An air distributor lies on a patient's forearm, just behind the wrist, and this part is its underside. It closes the air chamber and carries the cover.

Datum: centre of the chamber in plan, heights from the underside. The chamber is an ABS box, open below, 9 x 54 mm outside with 1.5 mm walls; its rim carries a pointed ridge 0.4 mm high. The cover's opening is 60.4 x 29.4 mm with round ends. Two posts inside the cover come down at (-9.5, 15) and (-9.5, -15) and end 4.2 mm up, with pilot holes for 2.2 mm tapping screws whose heads are 4.2 mm across and 1.8 mm high.

Nothing may stick out below, where there is skin. The chamber has to be airtight at 120 kPa, for good.

The ridge on the chamber's rim is there to melt, so the joint is an ultrasonic weld and this part must be ABS too. At 120 kPa the air lifts with 0.12 x 6 x 51 = 37 N, spread over some 120 mm of weld.

The plate is a moulded oval of 59.9 x 28.9 mm, which leaves 0.25 mm all round in the cover. It is 2 mm thick. Across the chamber's 6 mm span the air bends it with about 0.5 MPa, so stiffness for welding matters more than strength.

A tongue 1 mm high fits inside the chamber with 0.1 mm of play and holds it in place under the welding horn.

At each screw the plate rises by 2.2 mm to meet the post. That leaves depth for a recess 4.8 mm wide and 2.2 mm deep below, so the 1.8 mm head lies 0.4 mm clear of the forearm. The mould needs no slides.

The part in build123d (millimetres):

```python
"""Manifold base. Its underside, from which the brief counts heights, lies at z = -6.5."""

import math
from build123d import *

DRAFT = 0.6
COVER_L = 64
COVER_W = 33
COVER_BOTTOM = -6.5
COVER_WALL = 1.8
CHAMBER_L = 54
CHAMBER_W = 9
CHAMBER_WALL = 1.5
BASE_T = 2
COVER_SCREWS, SINK_D, SINK_DEEP = [(-9.5, -15), (-9.5, 15)], 4.8, 2.2  # the heads lie sunk, clear of the forearm
POST_CLEAR = 2.5
LOW = (Align.CENTER, Align.CENTER, Align.MIN)


def boss(d, height, draft=DRAFT):
    return Solid.make_cone(d / 2, d / 2 - height * math.tan(math.radians(draft)), height)


def chamber_room(less=CHAMBER_WALL):
    with BuildSketch() as plan:
        RectangleRounded(CHAMBER_W - 2 * less, CHAMBER_L - 2 * less, 2.5 - less)
    return plan.sketch


def oval(less):
    with BuildSketch() as plan:
        SlotOverall(COVER_L - 2 * less, COVER_W - 2 * less, rotation=90)
    return plan.sketch


with BuildPart() as base:
    extrude(Plane.XY.offset(COVER_BOTTOM) * oval(COVER_WALL + 0.25), BASE_T)
    with BuildSketch(Plane.XY.offset(COVER_BOTTOM + BASE_T)):
        add(chamber_room(CHAMBER_WALL + 0.1))
        offset(amount=-1, kind=Kind.INTERSECTION, mode=Mode.SUBTRACT)
    extrude(amount=1)  # the tongue that locates the chamber for welding
    with Locations(*[(x, y, COVER_BOTTOM) for x, y in COVER_SCREWS]):
        add(Pos(0, 0, BASE_T) * boss(SINK_D + 3, SINK_DEEP))
        add(boss(SINK_D, SINK_DEEP), mode=Mode.SUBTRACT)
        Cylinder(POST_CLEAR / 2, SINK_DEEP + BASE_T, align=LOW, mode=Mode.SUBTRACT)

result = base.part
```
